- Job: ties a robot arm to the floor and carries its swing reducer, cable connections and swing stop.
- Datum: floor level, on the swing axis.
- Floor: four M24 anchors on a 590 mm square.
- Reducer: face at 270 mm, 340 mm nose, twelve M16 threads on a 290 mm circle, reached from below. Its oil must drain to the outside.
- Cable tube: 130 mm across, on the axis, entering 30 mm below the reducer face. Under it the harness needs a loose turn about 460 mm across.
- Connector plate: 350 × 220 mm, at 200 mm height, centred 505 mm behind the axis, over a space kept to IP65.
- Cable entry: seals round the harness where it leaves that space for the hollow. It needs a 75 mm hole, 30 mm long, 111 mm high, from 240 to 270 mm behind the axis.
- Stop bar: 40 mm across, 344 mm behind the axis, 245 mm high. Its supports stand 306 mm apart and take 95 kN along the bar.
- The turret turns above 312 mm, its stop lug above 286 mm.
- Swing torque: 10,000 N m peak.
- 400 a year.

The base needs a large hollow for the harness, a closed box and stiff seats in one piece. Sand-cast ductile iron gives all three, and 400 a year repays the pattern.

- The foot is 660 mm square and 32 mm thick. Its corners stand outside the rounded bell, so the anchor nuts are reached from above.
- The bell's wall is 11 mm at the foot and thickens upward. Under the reducer the iron is 40 mm thick, braced by four ribs. One rib is broader and holds the oil gallery to the drain plug.
- The connector box has its own walls and floor, and the cable entry seals the one hole between it and the hollow, so dust in the open hollow stays out of it.
- Two 30 mm ears hold the stop bar, and a wall ties them together.
- The top ends at 305 mm, 7 mm under the turret, and the ears at 277 mm, 9 mm under its lug.

The model, in CadQuery:

```python
"""Base."""

import math
import cadquery as cq

PITCH = {3: 0.5, 4: 0.7, 5: 0.8, 6: 1, 8: 1.25, 10: 1.5, 12: 1.75, 16: 2, 20: 2.5, 24: 3}  # ISO 261 coarse
CLEAR = {3: 3.4, 4: 4.5, 5: 5.5, 6: 6.6, 8: 9, 10: 11, 12: 13.5, 16: 17.5, 20: 22, 24: 26}  # ISO 273 medium
STOCK = 3  # on machined faces of castings
DRAFT = 2  # the patternmaker's fillets in inside corners are left out
LEAD = 0.8  # lead-in chamfer of seats and spigots
CENTRE = [(0, 0)]


def on_z(z, x=0, y=0, way=1):
    """A face that looks along Z."""
    return cq.Plane((x, y, z), (1, 0, 0), (0, 0, way))


def polar(r, angle):
    return r * math.cos(math.radians(angle)), r * math.sin(math.radians(angle))


def spoke(r, angle, z, way=1):
    """A face that looks along Z, with its x direction pointing away from the Z axis."""
    return cq.Plane((*polar(r, angle), z), (*polar(1, angle), 0), (0, 0, way))


def ring(d, count, start=None):
    """A bolt circle; without a start angle it straddles the X axis."""
    start = 180 / count if start is None else start
    return [polar(d / 2, start + k * 360 / count) for k in range(count)]


def grid(w, h):
    return [(x * w / 2, y * h / 2) for x, y in ((1, 1), (-1, 1), (-1, -1), (1, -1))]


def pair(w):
    return [(-w / 2, 0), (w / 2, 0)]


def across(pitch):
    return [(0, -pitch / 2), (0, pitch / 2)]


def oblong(w, h, r):
    return cq.Sketch().rect(w, h).vertices().fillet(r)


def turned(profile):
    """A profile of (radius, height) revolved about Z."""
    return cq.Workplane("XZ").polyline(profile).close().revolve(360, (0, 0), (0, 1))


def drafted(sketch, plane, height, edge=0, draft=DRAFT):
    """A cast slab: the outline lies in the parting plane and leans in, with rounded edges at its end."""
    slab = cq.Workplane("XY").placeSketch(sketch).extrude(height, taper=draft)
    if edge:
        slab = slab.faces(">Z").edges().fillet(edge)
    return cq.Workplane(obj=slab.val().moved(plane.location))


def bored(plane, points, profile):
    tool = turned(profile).val()
    return cq.Workplane(plane).pushPoints(points).eachpoint(lambda loc: tool.moved(loc), True)


def seat(plane, points, d, depth):
    """A bored seat with a flat floor and a lead-in."""
    r = d / 2
    return bored(plane, points, [(0, -depth), (r, -depth), (r, -LEAD), (r + LEAD, 0), (0, 0)])


def holes(plane, points, d, depth, under=0, beyond=0, point=140):
    """Drilled, tapped or reamed holes; the drill is smaller by under and goes deeper by beyond."""
    r, core, deep = d / 2, (d - under) / 2, depth + beyond
    wall = [(core, -depth), (r, -depth)] if under else []
    tip = core * math.tan(math.radians(90 - point / 2))
    return bored(plane, points, [(0, -deep - tip), (core, -deep), *wall, (r, 0), (0, 0)])


def tapped(plane, points, d, depth, fine=0):
    pitch = fine or PITCH[d]
    return holes(plane, points, d, depth, pitch, 2 * pitch)


CARRIER_D, CARRIER_BOLTS = 340, ring(290, 12, 0)  # of reducer 1
PILOT = 5  # how deep a carrier's nose sits in its link

BASE_W, FOOT, BASE_TOP, WALL = 660, 32, 305, 11
BASE_SEAT = 270  # under the carrier of reducer 1
ANCHORS, ANCHOR_GRIP = grid(590, 590), FOOT - 2
LIFTING_EYES = grid(618, 480)  # spot-faced threads for eye bolts DIN 580 M20, whose 72 mm ring turns 4 mm clear of the bell
GAUGE_1 = 292
BOX_W, BOX_START, BOX_END, BOX_TOP, BOX_MID = 394, 250, 630, 200, 505  # the connector box at the rear, shut off from the base's hollow
BOX_FLOOR, BOX_WALL = 6, 8
BOX_MOUTH, PLATE_BOLTS = oblong(308, 178, 16), grid(326, 196) + across(196)
TUBE_D, TUBE_BORE, TUBE_SEAT = 130, 120, 30
ENTRY_AT = (0, BOX_START + 20, 111)
ENTRY_D = 75
ENTRY_LONG = 30
BASE_BOSS = BASE_SEAT - 40
PAN_Z, PAN_BOLTS = 12, ring(672, 4)  # a pan shuts the hollow from below, and the harness glides on it
DRAIN_FACE = cq.Plane((*polar(319, 45), BASE_SEAT - 22), (0, 0, 1), (*polar(1, 45), 0))
DRAIN_FROM = 86  # a gallery in a rib leads the oil of axis 1 to the outside
STOP_BAR_AT = (344, 245)
STOP_BAR_D = 40
SLIDER_W = 50
LUG_W = 44
EAR_T, EAR_SPAN, EAR_TOP, EAR_WALL, EAR_PLAY = 30, (306, 392), 277, 10, 0.2
SLIDER_TRAVEL = (LUG_W + SLIDER_W) / 2 + 6
EAR_AT = SLIDER_TRAVEL + SLIDER_W / 2 + 75


def bell(wall, low, high):
    bottom = oblong(644 - 2 * wall, 644 - 2 * wall, 215 - wall).moved(cq.Location((0, 0, low)))
    top = oblong(604 - 2 * wall, 604 - 2 * wall, 296 - wall).moved(cq.Location((0, 0, high)))
    return cq.Workplane("XY").placeSketch(bottom, top).loft()


def connector_box(wall, low, high):
    sketch = oblong(BOX_W - 2 * wall, BOX_END - BOX_START - 2 * wall, 36 - wall)
    return drafted(sketch, on_z(low, 0, (BOX_END + BOX_START) / 2), high - low, 5)


def ears_outline():
    """With a relief in each corner, in which the cutter runs out."""
    (front, rear), inner, outer, wall = EAR_SPAN, EAR_AT - 2, EAR_AT + EAR_T, EAR_SPAN[1] - EAR_WALL
    half = [(inner + 7, wall, 4), (inner, wall - 15, 8), (inner, front, 6), (outer, front, 6), (outer, rear, 6)]
    corners = half + [(-x, y, r) for x, y, r in reversed(half)]
    points = [(x, y) for x, y, _ in corners]
    sketch = cq.Sketch().polygon([*points, points[0]])
    for x, y, r in corners:
        sketch = sketch.reset().vertices(cq.selectors.NearestToPointSelector((x, y, 0))).fillet(r)
    return sketch.reset()


def base_body():
    top = turned([(0, BASE_SEAT + PILOT), (282, BASE_SEAT + PILOT), (286, BASE_TOP + 1), (0, BASE_TOP + 1)])
    return (
        bell(0, -STOCK, BASE_TOP).faces(">Z").edges().fillet(8)
        .union(drafted(oblong(BASE_W, BASE_W, 45), on_z(-STOCK), FOOT + STOCK, 6))
        .union(connector_box(0, -STOCK, BOX_TOP + STOCK))
        .union(drafted(oblong(30, 44, 6), spoke(303, 45, BASE_SEAT - 55), 55, 4, 1))  # round the drain plug
        .union(drafted(ears_outline(), on_z(BOX_TOP - 1), EAR_TOP - BOX_TOP + 1, 2, 1))
        .cut(top.faces("<Z").edges().fillet(8))
    )


def base_room():
    boss = turned([(0, BASE_BOSS), (170, BASE_BOSS), (195, BASE_SEAT), (0, BASE_SEAT)])
    room = bell(WALL, -STOCK - 1, BASE_SEAT - 10).cut(boss.faces("<Z").edges().fillet(10))
    for angle in (45, 135, 225, 315):
        room = room.cut(drafted(oblong(42, 24, 10), spoke(345, angle, PAN_Z), 22))  # lugs for the pan
    for angle in (45, 135, 225, 315):
        room = room.cut(drafted(oblong(300, 18, 6), spoke(250, angle, BASE_SEAT, -1), 110))  # ribs
    entry = cq.Workplane("XZ", origin=ENTRY_AT)
    return (
        room
        .cut(drafted(oblong(240, 42, 6), spoke(240, 45, BASE_SEAT, -1), 42, 6))
        .cut(connector_box(0, BOX_FLOOR, BOX_TOP - 16 + BOX_WALL))
        .union(connector_box(WALL, -STOCK - 1, BOX_FLOOR))
        .union(connector_box(BOX_WALL + 1, BOX_FLOOR + BOX_WALL, BOX_TOP - 16))
        .cut(entry.circle((ENTRY_D + 24) / 2).extrude(ENTRY_LONG))
        .union(cq.Workplane("XZ", origin=ENTRY_AT).circle(ENTRY_D / 2).extrude(ENTRY_LONG))
        .union(turned([(0, 200), (TUBE_BORE / 2 + 37, 200), (TUBE_BORE / 2 + 1, BASE_BOSS + 6),  # flared, so that the harness does not chafe
                       (TUBE_BORE / 2 - 1, BASE_SEAT + 25), (0, BASE_SEAT + 25)]))
        .union(drafted(BOX_MOUTH, on_z(BOX_TOP - 20, 0, BOX_MID), 40))
    )


# milled faces
underside = cq.Workplane("XY", origin=(0, (BOX_END - BASE_W / 2) / 2, -5)).rect(BASE_W + 10, BOX_END + BASE_W / 2 + 10).extrude(5)
box_land = cq.Workplane("XY", origin=(0, (EAR_SPAN[1] + BOX_END) / 2, BOX_TOP)).rect(BOX_W + 10, BOX_END - EAR_SPAN[1]).extrude(5)
ear_faces = (  # the ears' faces
    cq.Workplane("XY", origin=(0, STOP_BAR_AT[0] - 12, BOX_TOP + 7))
    .pushPoints(pair(2 * EAR_AT + EAR_PLAY - 22))
    .rect(22, 100)
    .extrude(EAR_TOP - BOX_TOP - 5)
    .edges("|Z")
    .fillet(10)
)
anchor_pads = cq.Workplane("XY", origin=(0, 0, ANCHOR_GRIP)).pushPoints(ANCHORS).circle(52 / 2).extrude(14)
eye_pads = cq.Workplane("XY", origin=(0, 0, ANCHOR_GRIP)).pushPoints(LIFTING_EYES).circle(44 / 2).extrude(14)
bolt_spots = cq.Workplane("XY", origin=(0, 0, BASE_BOSS)).pushPoints(CARRIER_BOLTS).circle(26 / 2).extrude(2)

ear_bore = (
    cq.Workplane("YZ", origin=(0, *STOP_BAR_AT))
    .circle((STOP_BAR_D + 0.5) / 2)
    .extrude(EAR_AT + EAR_T + 2, both=True)
)

result = (
    base_body()
    .cut(base_room())
    # holes by which the casting is screwed to the machine table
    .cut(holes(on_z(BASE_SEAT + PILOT), ring(510, 8), 6.6, 18))
    .cut(underside)
    .cut(bolt_spots)
    .cut(seat(on_z(BASE_SEAT + PILOT), CENTRE, CARRIER_D, PILOT))
    .cut(seat(on_z(BASE_SEAT), CENTRE, TUBE_D, TUBE_SEAT))
    .cut(box_land)
    .cut(ear_faces)
    .cut(anchor_pads)
    .cut(eye_pads)
    .cut(seat(on_z(0, way=-1), ANCHORS, CLEAR[24], FOOT + 1))
    .cut(tapped(on_z(BOX_TOP, 0, BOX_MID), PLATE_BOLTS, 6, 11))
    .cut(holes(on_z(BASE_BOSS + 2, way=-1), CARRIER_BOLTS, CLEAR[16], 40))
    # the drain
    .cut(holes(on_z(BASE_SEAT), [polar(DRAIN_FROM, 45)], 12, 20))
    .cut(holes(DRAIN_FACE, CENTRE, 20, 240, point=118))
    .cut(tapped(DRAIN_FACE, CENTRE, 22, 14, fine=1.5))
    .cut(ear_bore)
    .cut(tapped(on_z(EAR_TOP, 0, STOP_BAR_AT[0]), pair(2 * EAR_AT + EAR_T), 8, 15))
    .cut(tapped(on_z(ANCHOR_GRIP), LIFTING_EYES, 20, ANCHOR_GRIP + 5))
    .cut(tapped(on_z(PAN_Z, way=-1), PAN_BOLTS, 6, 12))
    # reamed gauge hole, for finding the zero of axis 1
    .cut(holes(on_z(BASE_TOP), [polar(GAUGE_1, 135)], 6, 8, 0.2, 0.5, point=118))
)
```
